In a wheel gripper a central lever keeps two sliding jaws in step, and this part joins one end of the lever to one jaw. With the lever's pivot as origin and the jaws open, the lever's pin stands at x = 24.6, y = 31.5 mm and the jaw's pin at x = 150, y = 0; the jaw then closes by 50 mm along x while the lever's pin follows a 40 mm radius. The pins are shoulder screws, 8 mm at the lever and 12 mm at the jaw, with 6.5 mm of height at the lever. The pivot's 18 mm head stands in the same layer. The force is at most 507 N, push or pull: a cylinder opens its jaw with 482 N, which all goes through the bar if the other jaw is held, and the bar leans by up to 18 degrees. Two per gripper make 600 a year.

The pins' open positions give the length: √(125.4² + 31.5²) = 129.3 mm between holes. The rest is a plain bar, cut from 6 mm S235, which leaves 0.5 mm of end play under the lever.

Width is limited by the pivot's head. With the jaws shut, the bar's centre line passes 23.8 mm from the pivot. A width of 22 mm leaves 3.8 mm beside the 9 mm radius of the head. It also leaves 5 mm of steel on each side of the larger hole, where 507 N gives only 507 / (10 x 6) = 8.5 MPa.

Both holes are reamed 0.03 mm over their nominal pin size, 8.03 and 12.03 mm. Play in them would add up through the lever and move the wheel off centre.

CAD program (CadQuery, mm):

```python
"""Link. The origin lies midway between the holes, on the underside, and not at the lever's pivot; the lever's pin goes in at -x and the jaw's at +x."""

import math
import cadquery as cq


def polar(radius, angle):
    return radius * math.cos(math.radians(angle)), radius * math.sin(math.radians(angle))


ROCKER_RADIUS = 40
ROCKER_ANGLE = 52
LINK_PIN_X = 150
LINK_THICK = 6
PIN = 8
PIN_FIT = PIN + 0.03
PIVOT = 12
PIVOT_FIT = PIVOT + PIN_FIT - PIN
LINK_LENGTH = math.dist(polar(ROCKER_RADIUS, ROCKER_ANGLE), (LINK_PIN_X, 0))

link = (
    cq.Workplane("XY")
    .slot2D(LINK_LENGTH + 22, 22)
    .extrude(LINK_THICK)
    .cut(cq.Workplane("XY").center(-LINK_LENGTH / 2, 0).circle(PIN_FIT / 2).extrude(LINK_THICK))
    .cut(cq.Workplane("XY").center(LINK_LENGTH / 2, 0).circle(PIVOT_FIT / 2).extrude(LINK_THICK))
)

result = link
```
